- Carries the lift gearmotor inside the welded frame of a pallet shuttle.
- Datum: mid-length on the floor plate; y along the cart, z up.
- Stands between cross members whose faces are at y = ±215. The cover's underside is at z = 141.
- The gearbox is bolted to a slide, 188 by 130 mm and 10 mm thick, centred at y = 114.6, z = 69. Four M8 screws at ±78 and ±45 mm from that centre clamp it from the gearbox side.
- The 32 mm output shaft passes through and shifts 3 mm either way along y. The gearmotor is lowered in with its sprockets already on.
- Behind the plate a chain runs toward y = −245; its connecting link must be reached by hand.
- Two braces meet the back at y = ±178, z from 62 to 99, each bringing up to 630 N m.
- Gearbox reaction: 410 N m rated, up to 580 N m at the motor's peak.
- 300 a year.

With sprockets on the shaft, the gearmotor can't be pushed through a round hole. The shaft opening is therefore a 46 mm keyhole, open to the top edge; a 32 mm shaft with 3 mm of shift keeps 4 mm each side. The clamped slide bridges the cut with screws on both sides of it.

I make the plate from 8 mm S355, laser cut, 430 by 131 mm, so it fills the length between the cross members and stays 10 mm under the cover. It is welded in, which lets it take the braces' moments as part of the frame. The slide's screws sit 90 mm from the shaft, so the peak of 580 N m puts 580/(4 × 0.09) = 1.6 kN on each. Their M8 threads are cut in the plate.

A slot of 150 by 66 mm at y = −55 lets a hand through to the chain link. Left sharp from the laser, its edges would cut that hand, so they are chamfered by 0.5 mm on both faces before the plate is painted. The clamped faces are masked from paint.

The part in FreeCAD (millimetres):

```python
"""Lift motor plate, drawn flat: x runs along the cart, y up and z toward the gearbox. The floor plate's top is at y = 27."""

import FreeCAD as App
import Part
from FreeCAD import Vector

BELLY_Z = 22
PLATE = 8
BELLY_T = 5
FLOOR_Z = BELLY_Z + BELLY_T
SIDE_TOP = 158
CROSS_Y = 219
CORNERS = [(s, e) for e in (-1, 1) for s in (-1, 1)]  # signs along the cart and up
LIFT = dict(y=114.6, z=96)
LIFT_SLIDE_SCREWS = [(78 * s, 45 * e) for s, e in CORNERS]
KEYHOLE = 46
HAND_HOLE, HAND_HOLE_Y = (150, 66), -55
HAND_BREAK = 0.5  # x 45 degrees, round the hand slot on both faces

LIFT_PLATE_TAPS = [(LIFT["y"] + u, LIFT["z"] + v) for u, v in LIFT_SLIDE_SCREWS]

half = CROSS_Y - PLATE / 2
x, y, r = LIFT["y"], LIFT["z"], KEYHOLE / 2
outline = Part.Wire([
    *Part.makePolygon([
        Vector(x - r, y, 0),
        Vector(x - r, SIDE_TOP, 0),
        Vector(-half, SIDE_TOP, 0),
        Vector(-half, FLOOR_Z, 0),
        Vector(half, FLOOR_Z, 0),
        Vector(half, SIDE_TOP, 0),
        Vector(x + r, SIDE_TOP, 0),
        Vector(x + r, y, 0),
    ]).Edges,  # the gearbox's shaft comes in from above
    Part.Arc(Vector(x + r, y, 0), Vector(x, y - r, 0), Vector(x - r, y, 0)).toShape(),
])
plate = Part.Face(outline).extrude(Vector(0, 0, PLATE))

taps = [Part.makeCylinder(8 / 2, PLATE + 2, Vector(u, v, -1)) for u, v in LIFT_PLATE_TAPS]

# the way to the long chain's connecting link
r = HAND_HOLE[1] / 2
left = HAND_HOLE_Y - HAND_HOLE[0] / 2 + r
right = HAND_HOLE_Y + HAND_HOLE[0] / 2 - r
slot = Part.Wire([
    Part.LineSegment(Vector(left, y - r, -1), Vector(right, y - r, -1)).toShape(),
    Part.Arc(Vector(right, y - r, -1), Vector(right + r, y, -1), Vector(right, y + r, -1)).toShape(),
    Part.LineSegment(Vector(right, y + r, -1), Vector(left, y + r, -1)).toShape(),
    Part.Arc(Vector(left, y + r, -1), Vector(left - r, y, -1), Vector(left, y - r, -1)).toShape(),
])
hand_hole = Part.Face(slot).extrude(Vector(0, 0, PLATE + 2))

plate = plate.cut(taps + [hand_hole]).Solids[0]

rims = [
    e for e in plate.Edges
    if e.BoundBox.ZLength < 0.01
    and abs(e.CenterOfMass.x - HAND_HOLE_Y) < HAND_HOLE[0] / 2
    and abs(e.CenterOfMass.y - LIFT["z"]) < HAND_HOLE[1] / 2 + 0.01
]
plate = plate.makeChamfer(HAND_BREAK, rims)

result = plate
Part.show(result)
```
